The pan axis of a remote camera head passes its wires through a bought slip ring. This part carries the ring's fixed housing above the motor's electronics. 12 are needed a year.

Origin: the pan axis, on the seat.
- Seat: a flat floor with M3 threads at x = ±36.5, y = ±13. Round the axis it has a 66 mm opening, 9 mm deep, with the motor's electronics in it. The room above the floor is 124 mm in x and 72 mm in y.
- Slip ring: a 52 mm flange, 2.5 mm thick, with three 3.4 mm holes on a 43 mm circle at 60, 180 and 300°. It is fitted from above with M3 × 6 screws.
- Its 10 mm rotor passes down through the part and turns without end.
- A cable plug with a latch stands in the field x = -15 to 4, from y = 12.5 outward. It must stay free.
- Load: a 65 g ring and its slight drag. Inside a closed housing.

With so little load, the screws set the thickness. M3 × 6 screws through a 2.5 mm flange have 3.5 mm left, so a 3.04 mm sheet uses nearly all of it and gives six turns of thread. No nuts are needed underneath, where nobody could hold them.

The outline is 84 × 46 mm with 5 mm corners, which leaves 3.8 mm of metal beyond the mounting holes in x and fits the room easily. A 16 mm hole in the middle gives the rotor 3 mm all round.

The plug's field is cut out as a notch open to the edge, which leaves room for the plug and its latch. The ring's flange lies over nearly all of the notch, 3.04 mm above the seat, so both must end below that. About 5 mm of metal is left between the notch and the nearest ring screw.

Everything lies in one plane, so 5052 sheet is laser cut, the three ring holes are tapped, and nothing is bent. It is tumbled and anodised.

CAD program (FreeCAD, mm):

```python
"""Slip ring plate."""

import math
import FreeCAD as App
import Part
from FreeCAD import Vector

CLEAR = {2.5: 2.7, 3: 3.4, 4: 4.5, 5: 5.5, 6: 6.6, 8: 9}
DECK_T = 3.04
CABLE_WAY = 14
SHAFT_BORE = CABLE_WAY
DRIVER_SOCKETS = {"J1": (-8, 18.5), "J2": (15, 5), "J3": (0, -28), "J4": (0, -25)}
CAP_SCREWS = (73, 26)
RING_PLATE = (84, 46)
SLIP_RING_SCREW_R = 21.5
SIDES = (-1, 1)


def polar(r, angle):
    return r * math.cos(math.radians(angle)), r * math.sin(math.radians(angle))


def ring_of(r, count, start=0):
    return [Vector(*polar(r, start + k * 360 / count), 0) for k in range(count)]


def corners_of(size):
    return [Vector(a * size[0] / 2, b * size[1] / 2, 0) for a in SIDES for b in SIDES]


def bore(places, d, depth):
    return [Part.makeCylinder(d / 2, depth, place) for place in places]


def panel(x, y, r):
    block = Part.makeBox(x[1] - x[0], y[1] - y[0], DECK_T, Vector(x[0], y[0], 0))
    upright = [e for e in block.Edges if e.BoundBox.ZLength > DECK_T / 2]
    return block.makeFillet(r, upright)


x, y = DRIVER_SOCKETS["J1"]
length, width = RING_PLATE
plate = panel((-length / 2, length / 2), (-width / 2, width / 2), 5)
plate = plate.cut(panel((x - 7, x + 12), (y - 6, width), 3))  # room for the driver's plug and its latch

holes = bore([Vector(0, 0, 0)], SHAFT_BORE + 2, DECK_T)
holes += bore(corners_of(CAP_SCREWS), CLEAR[3], DECK_T)
holes += bore(ring_of(SLIP_RING_SCREW_R, 3, 60), 3, DECK_T)

result = plate.cut(holes).removeSplitter()
Part.show(result)
```
